A refrigerated centrifuge drips, and its user needs something to pull out and empty by hand, without tools. It must hold at least 100 mL.

Measure x inward from the outer face of the left cover, y from the middle of the opening there, and z from the steel floor on which the tray slides. The cover's opening is 101 mm wide and runs from z -4 to 17. Behind it, a steel guard has an opening 101 mm wide and 20 mm high. Cables begin 110 mm in. A drain tube, 12 mm outside and 6 mm in the bore, ends at x 86, y 0, z 20.

The tray's front should hide the opening's full width and may stand up to 5 mm proud of the cover. Water, a little spilled sample and 70% ethanol will touch it. Plan for 2,000 a year.

Capacity comes first, in a passage only 101 mm wide and 17 mm high. The body is 100 mm wide, 102 mm long and 16 mm high, which leaves 0.5 mm at each side and 4 mm under the drain, so it slides out freely. Inside it averages 97.7 x 95.7 mm and is 14 mm deep: 131 mL to the brim. The required 100 mL stands about 3 mm below the rim, a small reserve against slopping.

The drain's bore opens 9 mm inside the end wall, so drops land in the tray.

I mould it in polypropylene, which takes water and ethanol and slides easily on steel. Walls and floor are 2 mm, with 1° of draft. A front plate, 132 x 19 x 3 mm, is moulded on and covers the opening's width. There is no handle: the user grips the plate by its edges, which stand proud of the cover.

CAD program (build123d, mm):

```python
"""Condensate tray. x starts at the back of the front plate, 0.5 mm outside the cover's outer face; y and z are the brief's."""

from build123d import *

CUT = Mode.SUBTRACT
TRAY = (102, 100, 16)
TRAY_FRONT = (132, 19)

length, width, height = TRAY
with BuildPart() as p:
    with BuildSketch(Plane.XY.offset(height)), Locations((length / 2 - 1.5, 0)):
        RectangleRounded(length, width, 4)
    extrude(amount=-height, taper=1)
    with BuildSketch(Plane.XY.offset(height)), Locations((-1.5, 7)):
        RectangleRounded(3, TRAY_FRONT[0], 1)
    extrude(amount=-TRAY_FRONT[1], taper=1)
    with BuildSketch(Plane.XY.offset(height)), Locations((length / 2 - 1.5, 0)):
        RectangleRounded(length - 4, width - 4, 2)
    extrude(amount=2 - height, taper=1, mode=CUT)

result = p.part
```
